A small camera on the nose of a cleaning robot looks down at the floor for stains. This part holds it and covers it.

- It sits on a panel that is curved sideways with a radius of 750 mm. The camera's lead goes through a 14 mm hole in the panel; measure from its centre. The panel ends 16 mm above it. After a gap of 1 mm the nose cover follows, which lies about 3 mm further back.
- Panel and backing are 5 mm thick together. Fixing is from behind, with nothing to see in front. The backing has a 22 mm hole round the lead.
- The camera's body is 19 mm across and 6 mm deep. Its barrel, 15.6 mm across, looks out in front. It is put in from behind and glued.
- It looks 33° down from square to the panel.
- Room: 60 mm wide, 70 mm high, 35 mm out.
- Indoors, with splashes. 300 a year.

The camera needs a tilted face on a curved panel, a shape that suits a small ABS injection moulding. The mould opens square to the panel.

The shell has an even 2.5 mm wall. Its round rim faces 33° down and runs back to an egg-shaped foot, long above and short below. The foot is wider than the rim all round, by 0.8 mm at the sides and 1.2 mm below, so nothing catches in the mould. It is cut to the panel's 750 mm radius, but its top stands 14 mm past the panel's edge. There the hollow shell is open behind, 11 mm high, and water that runs down the nose cover would get in to the camera and the lead hole. So the shell has a cross wall inside, from 12 to 13.5 mm above the lead hole's centre, which reaches down to the panel and is bedded there in silicone. It is 1.5 mm thick at the shell's roof, thin enough to leave no sink mark in front, and narrows to 1.1 mm at the panel so that it leaves the mould. Just above this wall the shell's foot has a notch on each side, 3 mm wide and 3 mm deep, that drains the water onto the panel's face. Otherwise it would stand on the wall and spill over the panel's edge into the robot.

The lens hole can't be moulded without a slide, as it points 33° away from the mould's opening. I drill it afterwards, 16 mm for the 15.6 mm barrel. The camera's wider body then rests behind the wall.

Two bosses stand 19 mm to each side of the middle, clear of camera and lead hole. Tapping screws from behind bite in them. A web ties each boss to the wall.

CAD program (CadQuery, mm):

```python
"""Stain camera mount."""

from math import cos, hypot, radians, sin, tan
import cadquery as cq

PLATE_Z, PLATE_T = 235, 6
BASE_Z = PLATE_Z + PLATE_T
SHOULDER_Z = 908
BASE_NOSE, SHOULDER_NOSE, CROWN_R = 504, 486, 750
NOSE_LEAN = (BASE_NOSE - SHOULDER_NOSE) / (SHOULDER_Z - BASE_Z)
CAMERA_TILT = 33
STAIN_POD_R = 23
MOUNT_WALL = 2.5
LENS_HOOD = 4
ROUND_LENS_D = 16
LENS_REACH = 23
# Sections in (up, out) from the lead hole's centre, drawn past the shell
CROSS_WALL = [(12.25, -5), (13.25, -5), (13.55, 25), (11.95, 25)]  # thins toward the panel, as draft
DRAIN = [(13, -4), (16.3, -4), (16.3, 2.8), (13, 2.8)]  # its lower edge lies within the cross wall
STAIN_BOSSES = [(-19, 0), (19, 0)]


def pod_body(radius, inset=0):
    """A round camera's mount as a solid: from an egg-shaped foot to a rim, and by a conical hood to its tilted face."""
    knee = inset * tan(radians(22.5))
    foot = cq.Vector(0, -(LENS_REACH - LENS_HOOD) * sin(radians(CAMERA_TILT)), -1 - inset / 4)
    halves = [(0, 180, 1.8 * radius), (180, 360, radius * cos(radians(CAMERA_TILT)) + 1.2)]
    feet = [
        cq.Edge.makeEllipse(radius + 0.8 - inset, reach - inset, pnt=foot, angle1=a, angle2=b)
        for a, b, reach in halves
    ]
    rings = [
        [
            cq.Edge.makeCircle(r, cq.Vector(0, 0, z), cq.Vector(0, 0, 1), a, b).rotate(
                cq.Vector(0, 0, 0), cq.Vector(1, 0, 0), CAMERA_TILT
            )
            for a, b, _ in halves
        ]
        for r, z in (
            (radius - inset, LENS_REACH - LENS_HOOD - knee),
            (radius - LENS_HOOD - knee, LENS_REACH - inset),
        )
    ]
    wires = [cq.Wire.assembleEdges(edges) for edges in (feet, *rings)]
    return cq.Workplane(obj=cq.Solid.makeLoft(wires, True))


def stain_hollow():
    """The shell's inside, parted by the cross wall; just above this wall it runs out through a notch on each side."""
    drain = cq.Workplane("YZ").polyline(DRAIN).close().extrude(30, both=True)
    cross_wall = cq.Workplane("YZ").polyline(CROSS_WALL).close().extrude(30, both=True)
    return pod_body(STAIN_POD_R, MOUNT_WALL).union(drain).cut(cross_wall)


def mount(outer, inner, seat, screws, web):
    """A moulded shell with two screw bosses; a web runs each of them out into the wall."""
    bosses = (
        cq.Workplane("XY", origin=(0, 0, 40))
        .pushPoints([(x + web / 2 * x / abs(x), y) for x, y in screws])
        .slot2D(7 + web, 7)
        .extrude(-46, taper=1)
        .intersect(outer)
    )
    screw = (
        cq.Workplane("XZ")
        .polyline([(0, -6), (1.25, -6), (1.1, 9), (0, 9)])
        .close()
        .revolve(360, (0, 0), (0, 1))
    )
    part = outer.cut(inner).union(bosses).cut(seat)
    for x, y in screws:
        part = part.cut(screw.translate((x, y, 0)))
    return part


# The nose's crown as a cylinder, touching the mount's origin
seat_r = CROWN_R / hypot(1, NOSE_LEAN)
nose_seat = cq.Workplane("XZ").center(0, -seat_r).circle(seat_r).extrude(100, both=True)

moulding = mount(pod_body(STAIN_POD_R), stain_hollow(), nose_seat, STAIN_BOSSES, web=6)

lens_hole = (
    cq.Workplane("XY", origin=(0, 0, LENS_REACH - MOUNT_WALL - 0.5))
    .circle(ROUND_LENS_D / 2)
    .extrude(MOUNT_WALL + 0.5 + 1)
    .rotate((0, 0, 0), (1, 0, 0), CAMERA_TILT)
)

result = moulding.cut(lens_hole)
```
